Inside our drone a thin deck braces the arms, but it has to stay open across the middle so that the electronics below can be lifted out. I need a removable link that closes the gap while flying.

It joins two ears of 1.5 mm sheet lying in one plane, each with an M3 nut pressed in from below, 92 mm apart. It goes on and comes off from above. In a hard pull-up the ears push towards each other with up to 720 N, by estimate. A battery pack ends 22 mm to one side of the line between the nuts. Dry cabin, some vibration. Two per aircraft, 300 a year.

This is a strut, so buckling sets its thickness. Cut from the same 1.5 mm sheet as the deck and 9 mm wide, it would buckle at about 200 N over 92 mm. At 4 mm the figure is π² x 69,000 x 48 / 92² = 3,900 N, five times the load.

It lies on top of the ears, so the push is 2.75 mm off its centreline. Bending and compression together come to about 120 MPa between the holes, half of what 6061 yields at.

The outline is a plain slot, 101 x 9 mm, with a 3.4 mm hole at the centre of each round end. It clears the pack by about 18 mm. Laser cutting from 4 mm sheet and two drilled holes are all it needs, and it fits either way up.

The part in FreeCAD (millimetres):

```python
"""Deck tie."""

import FreeCAD as App
import Part
from FreeCAD import Vector

CLEAR = {2.5: 2.9, 3: 3.4, 4: 4.5, 5: 5.5}  # clearance holes
TIE_W = 9
TIE_T = 4
TIE_Y = 46
TIE_HOLES = [(0, TIE_Y), (0, -TIE_Y)]


def tie_blank():
    r = TIE_W / 2
    right = Part.LineSegment(Vector(r, -TIE_Y, 0), Vector(r, TIE_Y, 0))
    top = Part.Arc(Vector(r, TIE_Y, 0), Vector(0, TIE_Y + r, 0), Vector(-r, TIE_Y, 0))
    left = Part.LineSegment(Vector(-r, TIE_Y, 0), Vector(-r, -TIE_Y, 0))
    bottom = Part.Arc(Vector(-r, -TIE_Y, 0), Vector(0, -TIE_Y - r, 0), Vector(r, -TIE_Y, 0))
    return Part.Face(Part.Wire([c.toShape() for c in (right, top, left, bottom)]))


blank = tie_blank()
thickness = TIE_T
holes = [(TIE_HOLES, CLEAR[3])]

part = blank.extrude(Vector(0, 0, thickness))
for spots, d in holes:
    for x, y in spots:
        part = part.cut(Part.makeCylinder(d / 2, thickness + 2, Vector(x, y, -1)))

result = part
Part.show(result)
```
